A 47 kg drone lands on four steel legs, on asphalt, gravel and wet grass. Each leg needs a foot that grips, protects the tube's end and keeps water out of it.
- Leg: round tube, 22 mm outside with a 0.8 mm wall, open at the end. It is upright and straight for its last 40 mm, then bends.
- Hardest landing: 850 N straight down on one foot.
- The foot must not come off in mud.
- Sun, rain, ozone and frost.
- 400 a year; a worn foot is replaced alone.

Weather and grip ask for rubber, and EPDM stands sun and ozone well. A cup pressed in a simple two-part mould is enough at 400 a year.

The cup is 40 mm high and takes 32 mm of the tube, inside its straight end, so the bend never pries it open. It is bonded on. The bore is 22 mm at its floor, where it fits the tube, and 22.7 mm at the mouth, which lets the mould's core out and leaves room for adhesive. Outside it widens from about 29.5 mm near the sole to 31 mm at the rim, so the mould parts at the rim.

The sole is 6 mm thick, and a 6 mm radius round it lets the foot slide over stones instead of catching. The open tube presses on only 53 mm², which is 16 MPa at 850 N. A plain rubber pad is given about 5 MPa, so the tube's bare edge would cut the floor of the cup in time and let water in. A stainless steel disc, 22 mm across and 2 mm thick, its edges rounded, is therefore bonded on that floor, under the tube: it spreads the 850 N over 380 mm², which is 2.2 MPa, and itself sees only about 80 MPa in bending. Each new foot comes with its disc. The leg's designer is asked to cut the tube 2 mm shorter to make room. This still wants a drop test.

The model, in build123d:

```python
"""Foot."""

from build123d import *

LEG_D = 22
FOOT_D, FOOT_H, FOOT_SOLE = 31, 40, 6


def outline(corners, radius=0):
    """A polygon, its corners rounded."""
    twice_area = sum(a[0] * b[1] - a[1] * b[0] for a, b in zip(corners, [*corners[1:], corners[0]]))
    with BuildSketch() as sketch:
        Polygon(*(corners if twice_area > 0 else corners[::-1]), align=None)
        if radius:
            fillet(sketch.vertices(), radius)
    return sketch.sketch


def half_section(corners):
    """The section of a round piece, from corners (radius, z)."""
    return Plane.XZ * outline(corners)


def foot_section():
    with BuildSketch(Plane.XZ) as sketch:
        Polygon((0, 0), (FOOT_D / 2 - 0.8, 0), (FOOT_D / 2, FOOT_H), (0, FOOT_H), align=None)
        fillet(sketch.vertices().sort_by_distance((FOOT_D / 2, 0))[0], 6)
    return sketch.sketch


def foot_bore():
    """A steel disc, 2 mm thick, lies on its floor under the tube's end."""
    return half_section([(0, FOOT_SOLE), (LEG_D / 2, FOOT_SOLE), (LEG_D / 2 + 0.35, FOOT_H), (0, FOOT_H)])


with BuildPart() as foot:
    revolve(foot_section(), Axis.Z)
    revolve(foot_bore(), Axis.Z, mode=Mode.SUBTRACT)

result = foot.part
```
